Four castor arms stick out under a leaf container, and each needs a support between arm and container floor. Sizes are y from the container's centre seam and z above the ground.

The arm is a flat bar 50 mm wide with its top at z 148. It meets the sloping floor at y 117 and carries a swivel castor at y 315, whose wheel trails by 36 mm and can swing to any side. The floor is 2 mm stainless sheet. Its underside rises at 26.8° from z 90 at the seam to z 215 at y 250, where the side wall begins. On uneven ground two castors carry everything, 1,100 N each; assume the arm's root gives no bending help. The thin floor mustn't dent. Wet leaves and washing water run over it all. 120 a year.

With its wheel swung outward, the castor's load acts at y 351. With the arm free to turn at its root, the brace must push up with 1,100 × 234 / 123.5 = 2.08 kN. An edge standing on 2 mm sheet would dent it, so the piece is an angle: an upright leg, and a flange that lies along the underside of the floor.

The leg stands at y 242, 8 mm inside the side wall, where the floor is stiffened by its bend. It is about 63 mm high. The flange follows the 26.8° slope for about 40 mm toward the seam; its last 28 mm lie flat on the floor and spread the push.

In plain compression 3 mm sheet is ample: 2.08 kN on 40 × 3 mm is 17 MPa. The fold alone is too weak. Its outer radius of 7.5 mm keeps the flange off the floor until y 231, 9.4 mm from the leg's middle, and 2.08 kN × 9.4 mm on a section of 60 mm³ is up to 325 MPa, where 304 yields at about 210. So the groove between fold and floor is welded from outside, right across the 40 mm and 5 mm wide at its face, before the stay over the arm covers it. That cuts the lever to about 3 mm and the bending to 105 MPa, half the yield. The 40 mm width leaves 5 mm of the arm free on each side for a fillet weld. It is 304 like the floor, so the welds don't rust, and takes one laser cut and one fold.

The part in build123d (millimetres):

```python
"""Outrigger brace."""

import functools
import math
from build123d import *

LARGE_CASTOR = (100, 30, 140, 36, 50)
BIN_Y = 250
BIN_KNEE = 215
BIN_KEEL = 90
BIN_T = 2
BIN_SEAM = 0.5
OUTRIGGER_W = 50
OUTRIGGER_T = 8
piece = functools.cache


def sin(degrees):
    return math.sin(math.radians(degrees))


def tan(degrees):
    return math.tan(math.radians(degrees))


def outline(*points):
    """A face through corners (x, y), or (x, y, radius) where the corner is rounded."""
    at, turns = [Vector(p[0], p[1]) for p in points], []
    for k, p in enumerate(points):
        if len(p) > 2 and p[2]:
            a, b = (at[k - 1] - at[k]).normalized(), (at[(k + 1) % len(at)] - at[k]).normalized()
            half = a.get_angle(b) / 2
            turns.append([at[k] + a * p[2] / tan(half), at[k] + (a + b).normalized() * p[2] * (1 / sin(half) - 1), at[k] + b * p[2] / tan(half)])
        else:
            turns.append([at[k]])
    edges = []
    for here, ahead in zip(turns, turns[1:] + turns[:1]):
        if len(here) == 3:
            edges.append(Edge.make_three_point_arc(*here))
        if (ahead[0] - here[-1]).length > 1e-6:
            edges.append(Edge.make_line(here[-1], ahead[0]))
    return Face(Wire(edges))


def folded(t, *points):
    """The section of a sheet t thick that lies to the left of the points; a third number is a bend's inner radius, else 1.5 t."""
    at = [Vector(p[0], p[1]) for p in points]
    left = [Vector(a.Y - b.Y, b.X - a.X).normalized() for a, b in zip(at, at[1:])]
    near, far = [], []
    for k, p in enumerate(points):
        a, b = left[max(k - 1, 0)], left[min(k, len(left) - 1)]
        across, turn = at[k] + (a + b) * t / (1 + a.dot(b)), a.cross(b).Z
        r = p[2] if len(p) > 2 else 1.5 * t
        bent = abs(turn) > 1e-9
        near.append((at[k].X, at[k].Y, bent * (r + t * (turn > 0))))
        far.append((across.X, across.Y, bent * (r + t * (turn < 0))))
    return outline(*near, *far[::-1])


KEEL_Y = BIN_SEAM + BIN_T


def floor_z(y):
    """The height of the V floor's underside."""
    return BIN_KEEL + (abs(y) - KEEL_Y) * (BIN_KNEE - BIN_KEEL) / (BIN_Y - KEEL_Y)


@piece
def make_outrigger_brace():
    """The groove between its fold and the floor is welded right across, 5 mm wide at its face: the fold alone would yield."""
    y = BIN_Y - 8
    with BuildPart() as brace:
        with BuildSketch(Plane.YZ):
            add(folded(3, (y, LARGE_CASTOR[2] + OUTRIGGER_T), (y, floor_z(y)), (y - 36, floor_z(y - 36))))
        extrude(amount=OUTRIGGER_W / 2 - 5, both=True)
    return brace.part


result = make_outrigger_brace()
```
